We need the arm that carries one motor of a racing quadcopter, with the motor's wires inside it. Pilots break arms, so it must be cheap; the yearly need is 12,000 plus spares.

Measure from the motor's axis, outward positive, in mm. At the root, a clamp holds the arm in two rings of 14.06 bore, centred at -71 and -54. A shoulder at -73 stops its end. From that shoulder a key 3 wide and 2.5 long points outward, at the bottom. At the motor, a two-part mount with a 14 mm round seat grips the arm from -13 to +11. It has a 3 mm peg from above and a slightly smaller one from below, both on the motor's axis.

Three wires of 1.7 diameter run side by side and turn upward just beyond the mount. A landing on one corner pushes 150 N up at the motor. The motor must stand upright once everything is closed.

The seats ask for a round arm of 14, and the wires for a hollow one. The landing load bends it most at the outer ring: 150 N x 54 mm = 8,100 N mm. With a 12 mm bore the section modulus is 124 mm³ and the stress 65 MPa. Phenolic laminate tube stands about 100. A 0.5 mm wall would see 117 MPa, so the wall is 1 mm.

The stock is sawn to 84 mm, from the shoulder at -73 to +11, where the mount's grip ends, so that the wires can turn up at once. The wires take 5.5 of the 12 mm bore.

A round-ended notch, 3 wide and 4 long, takes the key. Its straight sides run 2.5, the key's full length. A 3 mm hole through both walls takes the pegs. Notch and hole lie in one plane and are cut in one set-up, so the angle between clamp and motor depends on no second clamping.

The model, in CadQuery:

```python
"""Arm tube."""

import cadquery as cq

TUBE_D, TUBE_BORE = 14, 12
TUBE_OUT, TUBE_IN = 11, -73  # ends, from the motor axis
KEY_W, NOTCH_L, PEG_D = 3, 4, 3  # notch and hole that clock the tube

tube = (
    cq.Workplane("YZ")
    .workplane(offset=TUBE_IN)
    .circle(TUBE_D / 2)
    .circle(TUBE_BORE / 2)
    .extrude(TUBE_OUT - TUBE_IN)
)
notch = (
    cq.Workplane("XY")
    .center(TUBE_IN, 0)
    .slot2D(2 * NOTCH_L, KEY_W)
    .extrude(-TUBE_D)
)
peg = cq.Workplane("XY").circle(PEG_D / 2).extrude(TUBE_D, both=True)

result = tube.cut(notch).cut(peg)
```
